- Wheel centre of a robot car, between a drive shaft and a rubber tyre. Pupils pull it off and push it on by hand.
- Datum: the wheel's middle plane, positive outward.
- Shaft: 5.4 across, 3.7 over flats, from a shoulder at -18.3 to its end at -10.3; groove 0.1 deep at -14.3.
- Gearbox face at -19.4, with a bump up to -17.8 between 9 and 13.5 from the axis.
- Tyre: 27 wide; a bead at each face, 2.6 wide with a 52.5 bore; hollow between them to 59.2 across.
- Loads: 2.2 N weight, 1.8 N sideways at the tread (radius 32.5), 80 N mm of drive.
- Indoor floors, 10 to 35 °C; 40,000 a year.

The shaft ends 10 mm inboard of the wheel's middle, so the hub has to come and meet it. It reaches 4.3 mm past the barrel's inner edge and stops 0.5 mm short of the shaft's shoulder.

The socket is 7.5 deep and 0.01 tight on the flats, which carry the drive. A bead in it catches the groove, so no screw is needed and a hand can pull the wheel.

The tyre's beads sit on seats 53.6 across, stretched by 2%. Between them a band stands 0.6 to 0.8 mm higher and keeps the beads from creeping inward.

ABS suits thin walls: the barrel is 1.6 thick at its inner edge and tapers for the mould. Five spokes near the outer face join it to the hub, each backed by a 1.2 mm rib against side load. The hub is cored above the socket, so that the thick middle doesn't sink. The spokes also carry small dimples.

The model, in build123d:

```python
"""Rim."""

from math import radians, tan
from build123d import *

DRAFT = 0.6
FOOT = (Align.CENTER, Align.CENTER, Align.MIN)
LEAD_IN = 0.3
WHEEL_W = 27
TRACK = 138
TYRE_WALL = 2.6
RIM_R, RIM_LIP_R, RIM_RING_R = 26.8, 24.3, 22.6
RIM_BORE_R, RIM_BAND_R = 25.2, 27.6
BAND_HALF = WHEEL_W / 2 - TYRE_WALL
SPOKES, SPOKE_ROOT_W, SPOKE_TIP_W, SPOKE_ROOT_R, DIMPLE_R = 5, 11, 4.2, 9.5, 16.3
SPOKE_BACK, SPOKE_FACE_HUB, SPOKE_FACE_RIM = 8.6, 11.6, 10.4
CUP_R, CUP_FLOOR, CUP_WALL, CAP_R, CAP_TOP = 7.6, 7, 1.6, 4.6, 9.4
HUB_R, HUB_CORE_R, SOCKET_DEPTH, SPOKE_RIB_W = 4.3, 1.7, 7.5, 1.2
GEARBOX_X = 40.2
SHAFT_D = 5.4
SHAFT_FLATS = 3.7
SHAFT_L = 37
RING_Z, RING_DEPTH = 14.5, 0.1  # the groove that the wheel catches in: its place from the middle of the shaft, and its depth
PUSH_FIT = 0.01
HUB_END = GEARBOX_X + SHAFT_L / 2 - SOCKET_DEPTH - TRACK / 2


def two_flats(d, flats):
    with BuildSketch() as sketch:
        Circle(d / 2)
        Rectangle(d + 1, flats, mode=Mode.INTERSECT)
    return sketch.sketch


def level(z):
    return Plane.XY.offset(z)


def catch_ring():
    """The groove in a shaft's end, and the bead in the socket that takes it; both flanks are ramps"""
    with BuildPart() as ring:
        with BuildSketch(Plane.XZ):
            floor = SHAFT_D / 2 - RING_DEPTH
            Polygon((floor, 0.3), (floor, -0.3), (floor + 2 * RING_DEPTH, -1.1), (floor + 2 * RING_DEPTH, 1.1), align=None)
        revolve(axis=Axis.Z)
    return ring.part


def shaft_socket(depth, bead_z):
    """Barely tight on the shaft, so that it pushes on by hand: the flats drive, and the bead holds. The shaft enters at z = 0."""
    ring, section = catch_ring(), two_flats(SHAFT_D - PUSH_FIT, SHAFT_FLATS - PUSH_FIT)
    with BuildPart() as socket:
        extrude(section, amount=depth)
        Cone(SHAFT_D / 2 + LEAD_IN, SHAFT_FLATS / 2 - 0.2, 0.7, align=FOOT)
        with Locations((0, 0, bead_z)):
            add(ring, mode=Mode.SUBTRACT)
    return socket.part


def rim_dish():
    """The recess of the outer face, with the cup round the hub cap."""
    with BuildPart() as dish:
        with BuildSketch(Plane.XZ):
            Polygon((0, CAP_TOP), (CAP_R - 0.5, CAP_TOP), (CAP_R, CAP_TOP - 0.5), (CAP_R + 0.1, CUP_FLOOR), (CUP_R - 0.3, CUP_FLOOR),
                    (CUP_R, SPOKE_FACE_HUB - 0.4), (CUP_R + 0.4, SPOKE_FACE_HUB),
                    (SPOKE_ROOT_R + 2, SPOKE_FACE_HUB), (RIM_RING_R - 0.5, SPOKE_FACE_RIM), (RIM_LIP_R - 0.3, SPOKE_FACE_RIM), (RIM_LIP_R, WHEEL_W / 2 - 0.4),
                    (RIM_LIP_R + 0.4, WHEEL_W / 2), (0, WHEEL_W / 2), align=None)
        revolve(axis=Axis.Z)
    return dish.part


face, lean, dish = WHEEL_W / 2, tan(radians(DRAFT)), rim_dish()
cup_back, socket_top = CUP_FLOOR - CUP_WALL, HUB_END + SOCKET_DEPTH
socket = shaft_socket(SOCKET_DEPTH, SOCKET_DEPTH - SHAFT_L / 2 + RING_Z)
with BuildPart() as rim:
    # Barrel with the band that lies between the tyre's beads, face plate, cup and hub
    with BuildSketch(Plane.XZ):
        Polygon((0, HUB_END), (HUB_R - 0.2, HUB_END), (HUB_R + 0.05, cup_back), (CUP_R + CUP_WALL - 0.3, cup_back), (CUP_R + CUP_WALL, SPOKE_BACK),
                (RIM_BORE_R - (face + SPOKE_BACK) * lean, SPOKE_BACK), (RIM_BORE_R, -face), (RIM_R - 0.3, -face), (RIM_R, 0.5 - face), (RIM_R, -BAND_HALF),
                (RIM_BAND_R - 2 * BAND_HALF * lean, -BAND_HALF), (RIM_BAND_R, BAND_HALF), (RIM_R, BAND_HALF), (RIM_R, face - 0.5), (RIM_R - 0.5, face),
                (0, face), align=None)
    revolve(axis=Axis.Z)
    add(dish, mode=Mode.SUBTRACT)
    # Windows between the spokes
    with BuildSketch(level(SPOKE_BACK)) as windows:
        Circle(RIM_RING_R)
        with PolarLocations(0, SPOKES):
            Polygon((0, -SPOKE_ROOT_W / 2), (SPOKE_ROOT_R, -SPOKE_ROOT_W / 2), (RIM_RING_R + 0.5, -SPOKE_TIP_W / 2), (RIM_RING_R + 0.5, SPOKE_TIP_W / 2),
                    (SPOKE_ROOT_R, SPOKE_ROOT_W / 2), (0, SPOKE_ROOT_W / 2), align=None, mode=Mode.SUBTRACT)
        Circle(SPOKE_ROOT_R + 1.7, mode=Mode.SUBTRACT)
        fillet(windows.vertices(), 0.7)
    extrude(amount=SPOKE_FACE_HUB - SPOKE_BACK, mode=Mode.SUBTRACT)
    # A dimple in each spoke, and a stud in the cup at its root
    with Locations((0, 0, SPOKE_FACE_RIM + 0.1)), PolarLocations(DIMPLE_R, SPOKES):
        Cone(0.7, 1, 1, align=FOOT, mode=Mode.SUBTRACT)
    with Locations((0, 0, CUP_FLOOR)), PolarLocations((CAP_R + CUP_R) / 2, SPOKES):
        Cone(0.7, 0.55, 1, align=FOOT)
    # A rib behind each spoke
    with BuildPart(mode=Mode.PRIVATE) as rib:
        with BuildSketch(Plane.XZ):
            Polygon((CUP_R + 0.8, SPOKE_BACK - 2.8), (RIM_BORE_R, SPOKE_BACK - 2.8), (RIM_BORE_R, SPOKE_BACK), (CUP_R + 0.8, SPOKE_BACK), align=None)
        extrude(amount=SPOKE_RIB_W / 2, both=True)
    with PolarLocations(0, SPOKES):
        add(rib.part)
    # Socket for the shaft's flats with its lead-in, and the core above it
    with Locations((0, 0, HUB_END)):
        add(socket, mode=Mode.SUBTRACT)
    with Locations((0, 0, socket_top)):
        Cone(HUB_CORE_R, HUB_CORE_R - 0.2, CAP_TOP - CUP_WALL - socket_top, align=FOOT, mode=Mode.SUBTRACT)

result = rim.part
```
